A drone's hollow ABS arm, 10.4 mm wide and 7.8 to 10.3 high, is open along one side for its wires. Design the piece that shuts it.

Datum: the arm's pivot, x toward the motor, y toward the open side, z from the floor. A rebate 1.2 mm deep surrounds the opening from x 7 to 82. Its lower edge is at z 43.5 up to x 19.5, 42.6 at x 70 and 42.1 at x 77.5; from there to x 82 a window into the pod cuts it down to 41.7. Up to z 46.7 the window also moves the rebate's end out to x 82.1. Its upper edge is at 48.8 up to x 27, 49.6 at x 29, 48.0 at x 70, 47.8 at x 75 and 47.2 from x 77. The channel behind is 0.3 mm smaller above and below and reaches back to y -4. Toward the pivot it runs on past x 7 with its side open, and the wires leave there.

The arm's side stands at y 5.2, leaning in by 1.2°. From x 70 it flares into a round pod of radius 10.1 about x 88, and stands 0.15 mm further out at x 73, 0.6 at x 76, 1.7 at x 79 and 3.3 at x 82. The joint should look flush.

A hard landing twists the arm with 0.23 N m, which an open section would not resist well. Five wires, the thickest 1 mm, stay inside. 100,000 a year.

The cover has to carry shear, so it is bonded along both long edges and at the motor's end, and not just clipped. Its end toward the pivot stays free, over the wires' way out. With the arm closed to a box of about 59 mm² inside its mid-walls where it is lowest, 230 N mm gives 230/(2 x 59) = 1.9 N per millimetre of seam. Over a 1.2 mm edge that is 1.6 MPa, which a bond on ABS can carry. ABS matches the arm in colour and in how it glues.

The plate is 1.2 mm thick, fills the rebate with 0.08 mm of gap, and follows the arm's side into the flare. A plate that only followed the channel would miss the window into the pod: from x 77.5 to 82 it would leave a slit under its lower edge, 0.5 mm high and narrowing to 0.2, and another of 0.2 at its end toward the motor. So that edge comes down to z 41.8 over this length, and the end reaches x 82.0 up to z 46.6. About 0.1 mm of gap is left there.

Six lugs push in along the channel's floor and ceiling, in pairs at x 21, 43 and 63. They place the cover and overlap the bond from inside. With 0.02 mm of play at floor and ceiling they don't grip, so a fixture has to press the cover home while the glue sets. Each is 7 mm long, 1.2 thick and 2 deep, with a tapered tip. They stop at y 2, so 6 mm of the channel's width stays free for the wires.

The part in CadQuery (millimetres):

```python
"""Front left cover."""

import math
import cadquery as cq

RIB_DRAFT = 0.6
LEAD_IN = 0.3  # length of the lugs' tapered tips
COVER_LUG_XS, COVER_LUG = (21, 43, 63), (7, 2, 1.2)  # length, depth, thickness
ARM_DRAFT, ARM_EDGE, FLANGE, COVER_T, REBATE = 1.2, 0.8, 1.4, 1.2, 0.3
POD_D = 20.2
POD_H = 9.8
POD_RECESS = 2.5
POD_DECK = 1.2

MOTOR_X = 88
HALF = 5.2  # half the width
ROWS = ((0, 42.4, 50.15, 50.15), (19.5, 42.4, 50.3, 50.3), (26, 42.3, 50.6, 52.6), (70, 41.5, 48.9, 49.7))  # x, bottom, top on the closed side, top on the cover's side
CEILING = ((-9, 48.5), (27, 48.5), (29, 49.3), (70, 47.7), (75, 47.5))  # of the wire channel: (x, z)
COVER = (7, 82)  # from x, to x
POD_Z = 40.6
NECK = ((18, 0.0), (15, 0.15), (12, 0.6), (9, 1.7), (6, 3.3))  # distance from the motor, flare a side

MOTOR_Z = POD_Z + POD_H - POD_RECESS
ARM_BOTTOM = [(-9, ROWS[0][1]), *((x, bottom) for x, bottom, *_ in ROWS[1:]), (MOTOR_X - NECK[-1][0], POD_Z + 0.1)]


def slope(angle):
    return math.tan(math.radians(angle))


def along(line, x):
    """The height of a polyline over x."""
    line = sorted(line)
    (x0, y0), (x1, y1) = next((s for s in zip(line, line[1:]) if x <= s[1][0]), line[-2:])
    return y0 + (y1 - y0) * (x - x0) / (x1 - x0)


def mitres(points):
    """For each corner of an outline, the step that moves both its sides outward by 1."""
    sides = list(zip(points, [*points[1:], points[0]]))
    way = math.copysign(1, sum(a[0] * b[1] - b[0] * a[1] for a, b in sides))
    normals = [(way * (b[1] - a[1]) / math.dist(a, b), way * (a[0] - b[0]) / math.dist(a, b)) for a, b in sides]
    return [tuple((p + q) / (1 + m[0] * n[0] + m[1] * n[1]) for p, q in zip(m, n)) for m, n in zip([normals[-1], *normals], normals)]


def grown(points, by):
    return [(x + by * dx, y + by * dy) for (x, y), (dx, dy) in zip(points, mitres(points))]


def ribbon(line, width):
    """The outline of a band along a polyline that runs mostly along x."""
    return [*((x, y + width / 2) for x, y in line), *((x, y - width / 2) for x, y in reversed(line))]


def arm_section(x, half, bottom, top0, top1):
    """Across the arm: drafted sides and rounded top edges."""
    y0, y1 = -half, half
    lean0, lean1, rise = (top0 - bottom) * slope(ARM_DRAFT), (top1 - bottom) * slope(ARM_DRAFT), (top1 - top0) / (y1 - y0) * ARM_EDGE
    edge = ARM_EDGE * slope(ARM_DRAFT)
    return (
        cq.Workplane("YZ", origin=(x, 0, 0))
        .moveTo(y0, bottom)
        .lineTo(y0 + lean0 - edge, top0 - ARM_EDGE)
        .bezier([(y0 + lean0, top0), (y0 + lean0 + ARM_EDGE, top0 + rise)], includeCurrent=True)
        .lineTo(y1 - lean1 - ARM_EDGE, top1 - rise)
        .bezier([(y1 - lean1, top1), (y1 - lean1 + edge, top1 - ARM_EDGE)], includeCurrent=True)
        .lineTo(y1, bottom)
        .close()
        .val()
    )


def arm_skin():
    """The arm's outside: beam and flared neck."""
    beam = [arm_section(x, HALF, *heights) for x, *heights in ROWS]
    neck = [
        arm_section(MOTOR_X - back, HALF + flare, along(ARM_BOTTOM, MOTOR_X - back),
                    *(top - 0.035 * (NECK[0][0] - back) for top in ROWS[-1][2:]))
        for back, flare in NECK
    ]
    return cq.Workplane(obj=cq.Solid.makeLoft(beam, True)).union(cq.Workplane(obj=cq.Solid.makeLoft(neck)))


def channel_outline(start, by=0.0):
    """The wire channel from the side, as far as the pod."""
    floor = [(x, z + FLANGE) for x, z in ARM_BOTTOM[1:-1]]
    deck, end = MOTOR_Z - POD_DECK + 0.15, COVER[1] - REBATE
    outline = [(start, ROWS[0][1] + FLANGE), *floor, (end, POD_Z + FLANGE + 0.1), (end, deck),
               (MOTOR_X - POD_D / 2 - 1, deck), *reversed(CEILING[1:]), (start, CEILING[0][1])]
    return grown(outline, by)


def build_cover():
    skin = arm_skin()
    x0, x1 = COVER[1] - 4.45, COVER[1] - 0.01  # ends just inside the flared neck
    z0, z1 = POD_Z + FLANGE - REBATE + 0.08, MOTOR_Z - POD_DECK - 0.1
    window = cq.Workplane("XY").box(x1 - x0, 30, z1 - z0, centered=False).translate((x0, 0, z0))  # fills the window into the pod
    cover = (
        cq.Workplane("XZ")
        .polyline(channel_outline(COVER[0] + REBATE, REBATE - 0.08))
        .close()
        .extrude(-30)
        .union(window)
        .intersect(skin)
        .cut(skin.translate((0, -COVER_T + 0.02, 0)))
    )

    length, depth, thickness = COVER_LUG
    floor, face = [(x, z + FLANGE) for x, z in ARM_BOTTOM], HALF - COVER_T
    for x in COVER_LUG_XS:  # lugs push in along the channel's floor and ceiling: they place the cover and lap its bond
        for side, inward in ((floor, 1), (CEILING, -1)):
            line = [(end, along(side, end) + inward * (thickness / 2 + 0.03)) for end in (x - length / 2, x + length / 2)]
            lug = (
                cq.Workplane("XZ", origin=(0, face + 0.3, 0))
                .polyline(ribbon(line, thickness))
                .close()
                .extrude(depth + 0.3 - LEAD_IN, taper=RIB_DRAFT)
            )
            tip = (
                cq.Workplane("XZ", origin=(0, face - depth + LEAD_IN, 0))
                .polyline(grown(ribbon(line, thickness), -0.02))
                .close()
                .extrude(LEAD_IN, taper=20)
            )
            cover = cover.union(lug).union(tip)
    return cover


result = build_cover()
```
